We need the housing of an electric rod actuator, 1,500 a year. Measure from its front face, on the rod's axis, 22.5 mm above the machine.

- Front: a cartridge with a 27.93 mm pilot and a 31.7 x 7 flange starting at 3.5, held by a 32 mm snap ring in a DIN 472 groove; four M4 screws on a 38 square.
- Inside: a piston on 27.85 mm rings, with two opposite keys, left and right, 6 wide and reaching 15.4 from the axis.
- Rear, at 300: a 45 mm square block with a 27.96 x 21 spigot; seen from the front, M4 screws at top right and bottom left of a 38 square, M3 on the other diagonal of a 37 square.
- Top: grease points at 234.5 and 263.5, with M4 screws at 242.5 and 263.5.
- One side: an M5 breather at 290.
- All sides: M3 square nuts in rows 25 apart, adjustable lengthwise.

It carries 424 N along the axis, and 1.9 kN on the snap ring when the piston hits the end. It works in dry, dusty rooms.

Nut rows along the full length, the same on four sides, call for an extrusion. In 6063-T6 the 45 mm square section takes eight T-slots, 3.3 mm at the mouth and 5.8 x 3.5 mm inside, and leaves 1.6 mm between slots and corner threads.

The die alone can't hold the bore, so it leaves stock, and one broach cuts the 28 mm bore and both 6.2 mm keyways in line. Cartridge, piston and block then share one centre.

The front is turned to a 32 mm seat with a shoulder at 10.5 and the ring groove at 2.2 to 3.5. The 1.9 kN shears about 145 mm² ahead of the groove, 13 MPa. At the rear a funnel opens from the bore to 32 mm over 2.6 mm, to lead in rings and keys.

The breather hole meets a keyway, which runs past the spigot, so air has a way out. A 10 x 21 mm recess on top takes a cover for the front grease hole.

The model, in build123d:

```python
"""Body."""

from math import radians, sqrt, tan
from build123d import *

LEAD_IN = 0.5
EDGE = 0.3
PITCH = {2.5: 0.45, 3: 0.5, 4: 0.7, 5: 0.8}
WIDTH, CORNER_R, BODY_L = 45, 3, 300
HALF = WIDTH / 2
SLOT_PITCH, SLOT_MOUTH, SLOT_LIP, SLOT_W, SLOT_H = 25, 3.3, 1.5, 5.8, 3.5  # for DIN 562 M3 square nuts
CHANNEL_W, CHANNEL_FLOOR_W, CHANNEL_R = 14, 11.5, 22
DIE_R = 0.4
BORE_D = 28  # broached H8 with its keyways; cartridge, piston and rear block all centre in it
KEYWAY_W, KEYWAY_TO = 6.2, 15.6
FUNNEL_D, FUNNEL_L = 32, 3  # lead-in for rings and keys at the rear
SEAT_D, SEAT_CHAMFER = 32, 0.7
DISH_D, DISH_H = 38.5, 0.7
RING_GROOVE_D, RING_GROOVE_W = 33.7, 1.3  # DIN 472 groove for a 32 bore
HOLE_SQUARE, HOLE_M, HOLE_DEPTH, HOLE_DRILLED, HOLE_SINK_D = 38, 4, 10, 12.5, 4.6
RECESS_Y, RECESS_L, RECESS_W, RECESS_R, RECESS_Z = 238.5, 21, 10, 2.5, 20
ACCESS_SCREW_Y = 242.5
GREASE_Y, GREASE_D = 234.5, 5
PORT_Y, PORT_D, PORT_Z, PORT_M = 263.5, 9, 19.5, 4
BREATHER_Y = 290
BREATHER_M = 5
CARTRIDGE_Y = 3.5
CARTRIDGE_FLANGE_L = 7
FRONT_SEAT_L = CARTRIDGE_Y + CARTRIDGE_FLANGE_L
SUNK_SQUARE = 37
SUNK_M = 3
FRONT_CORNERS = [(sx * HOLE_SQUARE / 2, sz * HOLE_SQUARE / 2) for sx, sz in ((1, 1), (-1, 1), (-1, -1), (1, -1))]
RELIEF_CORNERS = [(s * HOLE_SQUARE / 2, s * HOLE_SQUARE / 2) for s in (1, -1)]
SUNK_CORNERS = [(s * SUNK_SQUARE / 2, -s * SUNK_SQUARE / 2) for s in (1, -1)]
BASED = (Align.CENTER, Align.CENTER, Align.MIN)
HUNG = (Align.CENTER, Align.CENTER, Align.MAX)
REARWARD = (0, 1, 0)
FORWARD = (0, -1, 0)
UP = (0, 0, 1)
LEFT = (-1, 0, 0)


def across(y):
    """The plane across the centreline at y: x to the right, z up, its normal forward."""
    return Plane.XZ.offset(-y)


def shaft(d, y0, y1, x=0, z=0, mode=Mode.ADD):
    with Locations(across(y1) * Pos(x, z)):
        Cylinder(d / 2, y1 - y0, align=BASED, mode=mode)


def bore(d, y0, y1, x=0, z=0):
    shaft(d, y0, y1, x, z, Mode.SUBTRACT)


def drilled(at, along, d, depth, point=False):
    with Locations(Plane(at, z_dir=along)):
        Cylinder(d / 2, depth, align=BASED, mode=Mode.SUBTRACT)
        if point:
            with Locations((0, 0, depth)):
                Cone(d / 2, 0, d / 2 / tan(radians(70)), align=BASED, mode=Mode.SUBTRACT)


def tapped(at, along, m, depth=HOLE_DEPTH, drill_depth=HOLE_DRILLED):
    drilled(at, along, m, depth)
    drilled(at, along, m - PITCH[m], drill_depth, point=True)


def half_section(*points):
    """A section to revolve about y, through these (diameter, y)."""
    with BuildSketch(mode=Mode.PRIVATE) as section:
        Polygon(*[(d / 2, y) for d, y in points], align=None)
    return section.sketch


def front_seat():
    """(diameter, y) from the body's front face to its bore: a shallow dish, the seat of the cartridge's flange, and a lead-in."""
    return [(DISH_D, 0), (SEAT_D + 2 * SEAT_CHAMFER, DISH_H), (SEAT_D, DISH_H + SEAT_CHAMFER), (SEAT_D, FRONT_SEAT_L), (BORE_D + 2 * LEAD_IN, FRONT_SEAT_L),
            (BORE_D - 2 * EDGE, FRONT_SEAT_L + LEAD_IN + EDGE)]


def funnel():
    """(diameter, y) from the body's rear face to its bore."""
    return [(FUNNEL_D, BODY_L), (BORE_D - 2 * EDGE, BODY_L - FUNNEL_L)]


def bore_section(stock=0):
    """The bore with its two keyways; the extrusion leaves stock in it for the broach."""
    with BuildSketch(mode=Mode.PRIVATE) as section:
        Circle(BORE_D / 2 - stock)
        RectangleRounded(2 * (KEYWAY_TO - stock), KEYWAY_W - 2 * stock, DIE_R)
    return section.sketch


def body_section(stock=0):
    """The extruded section: two T-slots and a channel in each face, and the bore."""
    floor = sqrt(CHANNEL_R**2 - (CHANNEL_FLOOR_W / 2) ** 2)
    with BuildSketch(mode=Mode.PRIVATE) as cuts:
        with BuildLine():
            Polyline((-CHANNEL_FLOOR_W / 2, floor), (-CHANNEL_W / 2, HALF), (CHANNEL_W / 2, HALF), (CHANNEL_FLOOR_W / 2, floor))
            ThreePointArc((CHANNEL_FLOOR_W / 2, floor), (0, CHANNEL_R), (-CHANNEL_FLOOR_W / 2, floor))
        make_face()
        with Locations((-SLOT_PITCH / 2, HALF), (SLOT_PITCH / 2, HALF)):
            Rectangle(SLOT_MOUTH, SLOT_LIP, align=(Align.CENTER, Align.MAX))
            with Locations((0, -SLOT_LIP)):
                RectangleRounded(SLOT_W, SLOT_H, DIE_R, align=(Align.CENTER, Align.MAX))
    with BuildSketch(mode=Mode.PRIVATE) as section:
        RectangleRounded(WIDTH, WIDTH, CORNER_R)
        with PolarLocations(0, 4):
            add(cuts.sketch, mode=Mode.SUBTRACT)
        add(bore_section(stock), mode=Mode.SUBTRACT)
    return section.sketch


with BuildPart() as body:
    extrude(across(BODY_L) * body_section(), BODY_L, dir=FORWARD)
    for line in (front_seat(), funnel()):
        revolve(half_section((0, line[0][1]), *line, (0, line[-1][1])), Axis.Y, mode=Mode.SUBTRACT)
    # front: snap ring groove, four mounting holes
    bore(RING_GROOVE_D, CARTRIDGE_Y - RING_GROOVE_W, CARTRIDGE_Y)
    for x, z in FRONT_CORNERS:
        tapped((x, 0, z), REARWARD, HOLE_M)
    with Locations(*[across(0) * Pos(x, z) for x, z in FRONT_CORNERS]):
        Cone(0, HOLE_SINK_D / 2, HOLE_SINK_D / 2, align=HUNG, mode=Mode.SUBTRACT)
    # rear: screw holes for the block
    for x, z in RELIEF_CORNERS:
        tapped((x, BODY_L, z), FORWARD, HOLE_M)
    for x, z in SUNK_CORNERS:
        tapped((x, BODY_L, z), FORWARD, SUNK_M)
    # far side: the air that the rod displaces runs along the keyway, past the block's spigot, to the breather
    drilled((-PORT_Z, BREATHER_Y, 0), LEFT, PORT_D, HALF)
    drilled((0, BREATHER_Y, 0), LEFT, BREATHER_M, HALF)
    # top: recess for the access plate, and the two grease ports
    with BuildSketch(Plane.XY.offset(RECESS_Z)):
        with Locations((0, RECESS_Y)):
            RectangleRounded(RECESS_W, RECESS_L, RECESS_R)
    extrude(amount=HALF, mode=Mode.SUBTRACT)
    drilled((0, PORT_Y, PORT_Z), UP, PORT_D, HALF)
    for y, d in ((GREASE_Y, GREASE_D), (ACCESS_SCREW_Y, PORT_M), (PORT_Y, PORT_M)):
        drilled((0, y, 0), UP, d, HALF)

result = body.part
```
